Two shoulder straps carry the weight of a 7.4 kg worn frame. At the front, each one ends in a side-release buckle above the waist belt. Design the piece that joins belt and buckle.

- Heights are above the hip joint. The belt is 50 mm wide and centred at 155 mm. This piece may be sewn to its inner face.
- The buckle's plug takes 25 mm webbing round an inner bar at 300 mm, and pinches the free end under an outer bar.
- The wearer must be able to raise the buckle by 50 mm from there, to bring the frame's joints level with the hips.
- Load: up to half the frame's weight, 36 N, plus the jolts of walking.
- The free end must not reach down to the belt.
- Ten a year; two go on each frame.

The buckle fixes the width, so this is stock 25 mm webbing, 1.5 mm thick, hot-cut so that the ends do not fray. 36 N over 25 × 1.5 mm is about 1 MPa, which is little for webbing. In the seam, even 20 stitches would take under 2 N each, and heavy polyester thread breaks at some tens of newtons, which leaves plenty for jolts.

The lower end starts at 130 mm, level with the belt's lower edge. The lap is then the belt's full 50 mm, which gives the longest seam available without showing below it.

From there the strap runs straight up, round the plug's inner bar and back under the outer bar. A pull on the strap tightens that pinch.

The free end hangs 90 mm below the bar, to a height of 210 mm. Raising the buckle by 50 mm uses up 50 mm of it and leaves 40 mm: 8 mm under the plug and 32 mm to grip. It also ends 30 mm above the belt, and rises further as the buckle is raised. The strap needs no holes.

The model, in build123d:

```python
"""Harness strap. y is the height above the hip joint, x runs across the webbing, and z away from the wearer, from the strap's inner face."""

import collections
import math
from build123d import *

WALL = 4  # sets the depth of cuts for holes and a round end; this strap has neither
WEBBING = 1.5
PLY = WEBBING + 0.05  # from one layer of webbing to the next
BELT_Z = 155
HARNESS_Z = 300
HARNESS_TAIL = 90
NUT_HOLE = 6.2
Buckle = collections.namedtuple("Buckle", "web width height length socket slot bar wall ring eye loop")  # eye: from its end to the middle of its loop
BELT_BUCKLE = Buckle(50, 57, 10, 78, 51, 4.6, 5, 1.8, 9, 2.5, 3.5)
STRAP_BUCKLE = Buckle(25, 31, 8, 49, 31, 3.5, 3.2, 1.4, 6, 1, 3.1)


def pierce(places, diameter):
    """Holes through a wall, square to it, as a list of tools, one for each place."""
    return [place * Solid.make_cylinder(diameter / 2, 4 * WALL, Plane.XY.offset(-1.5 * WALL)) for place in places]


def legs(pulleys):
    """The line's stretches as (start, heading, length, turn)."""
    found = []
    for (here, radius), (there, next_radius) in zip(pulleys, pulleys[1:]):
        run = math.sqrt(max(0, (there - here).length ** 2 - (next_radius - radius) ** 2))
        angle = math.atan2((there - here).Y, (there - here).X) - math.atan2(next_radius - radius, run)
        if radius:
            turn = math.copysign(math.copysign(1, radius) * (angle - last) % math.tau, radius)
            found.append((here + polar(radius, last - math.pi / 2), polar(1, last), radius * turn, turn))
        if run > 0.01:
            found.append((here + polar(radius, angle - math.pi / 2), polar(1, angle), run, 0))
        last = angle
    return found


def polar(length, angle):
    return Vector(math.cos(angle), math.sin(angle)) * length


def lock(buckle, bar, heading):
    """Round the plug's inner bar and out under its outer bar, which pinches the tail as long as the strap pulls."""
    loop = buckle.loop + WEBBING / 2
    return [(bar, loop), (bar - heading * (2 * loop - PLY), PLY - loop)]


LOOP_MID = STRAP_BUCKLE.loop + WEBBING / 2
AHEAD = Vector(1, 0)
HARNESS_LOCK = Vector(HARNESS_Z, WEBBING / 2 + LOOP_MID)


def harness_pulleys():
    return [(Vector(BELT_Z - BELT_BUCKLE.web / 2, WEBBING / 2), 0), *lock(STRAP_BUCKLE, HARNESS_LOCK, AHEAD), (Vector(HARNESS_Z - HARNESS_TAIL, WEBBING / 2 + PLY), 0)]


pulleys = harness_pulleys()
width = STRAP_BUCKLE.web
holes = ()
thickness = WEBBING
round_end = False

point, heading = legs(pulleys)[0][:2]
with BuildPart() as strap:
    with BuildSketch(Plane.YZ):
        with BuildLine():
            for *_, length, turn in legs(pulleys):
                edge = JernArc(point, heading, length / abs(turn), math.degrees(turn)) if turn else Line(point, point + heading * length)
                point, heading = edge @ 1, edge % 1
        trace(line_width=thickness)
    extrude(amount=width / 2, both=True)
    if round_end:  # not used here: both ends are square
        with BuildSketch():
            Rectangle(2 * width, width, align=(Align.CENTER, Align.MAX))
            Circle(width / 2, mode=Mode.SUBTRACT)
        extrude(amount=2 * WALL, mode=Mode.SUBTRACT)
    for hole in pierce(holes, NUT_HOLE):
        add(hole, mode=Mode.SUBTRACT)

result = strap.part
```
